A sample tray in a damp, cold compartment rolls on four ball bearings of 5 x 16 x 5 mm, and this part carries one of them on the side of the moulded ABS tray, so 4,000 go out a year. From the mounting pad's face, a hole may run 15 mm deep, through a wall 3.4 mm thick and a second one of 1.8 mm that begins 10 mm in, and the bearing's near side must stand 1.1 mm off the pad so that only its inner ring is touched. A hand pressing on one corner of the loaded tray can put 65 N on a single bearing.

Condensate rules out plain steel, and free-cutting 303 stainless turns quickly at 4,000 a year.

The shank is 5 mm thick and nearly 14 mm long, and it is knurled. In a hole reamed to 4.95 mm the knurl bites into the ABS, so no glue or nut is needed. The length takes the pin through both walls, which keeps it square under a load that hangs outside the pad.

A collar of 7 mm diameter and 1.15 mm thickness does two jobs. It stops the pin at the pad, and it spaces the bearing while touching only the inner ring. The 0.05 mm over the 1.1 mm takes up part of the pad's draft, which sets its face back by about 0.1 mm at the pin. The journal beyond it is 5.006 mm, a light press for the ring, with a lead-in at its end.

The load acts about 3.6 mm from the pad, and 5.5 mm from the middle of the first wall's grip: 65 × 5.5 / 12.3 mm³ gives 29 MPa, which is far below the steel's limit. The bearing's bore sets the diameter, not strength.

The part in build123d (millimetres):

```python
"""Roller pin."""

import math
from functools import cache
from build123d import *

ROLLER_U = 81
ROLLER_PAD = 79.9


def sketch(corners):
    """A face from its corners (u, v), each with a radius if it is rounded."""
    if sum(a[0] * b[1] - a[1] * b[0] for a, b in zip(corners, corners[1:] + corners[:1])) < 0:
        corners = corners[::-1]
    points, runs = [Vector(c[:2]) for c in corners], []
    for k, corner in enumerate(corners):
        p, r = points[k], corner[2] if len(corner) > 2 else 0
        a, b = (points[k - 1] - p).normalized(), (points[(k + 1) % len(points)] - p).normalized()
        half = math.radians(a.get_angle(b)) / 2
        reach = r / math.tan(half)
        runs.append((p + a * reach, p + (a + b).normalized() * (r / math.sin(half) - r), p + b * reach) if r else (p,))
    with BuildSketch() as face:
        with BuildLine():
            for run, following in zip(runs, runs[1:] + runs[:1]):
                if len(run) == 3:
                    ThreePointArc(*run)
                if (following[0] - run[-1]).length > 1e-5:
                    Line(run[-1], following[0])
        make_face()
    return face.sketch


def turned(profile, mode=Mode.ADD):
    """Revolves corners (r, z) about z."""
    revolve(Plane.XZ * sketch(profile), Axis.Z, mode=mode)


@cache
def make_roller_pin():
    """Its shank is knurled, but drawn plain; its collar stops on the tray's pad at z = -1.15, and the bearing's inner ring on the collar at z = 0."""
    collar = ROLLER_PAD - 0.05 - ROLLER_U
    with BuildPart() as pin:
        turned([(0, -15), (2, -15), (2.5, -14.5), (2.5, collar), (3.5, collar), (3.5, 0), (2.503, 0), (2.503, 4.5), (2, 5), (0, 5)])
    return pin.part


result = make_roller_pin()
```
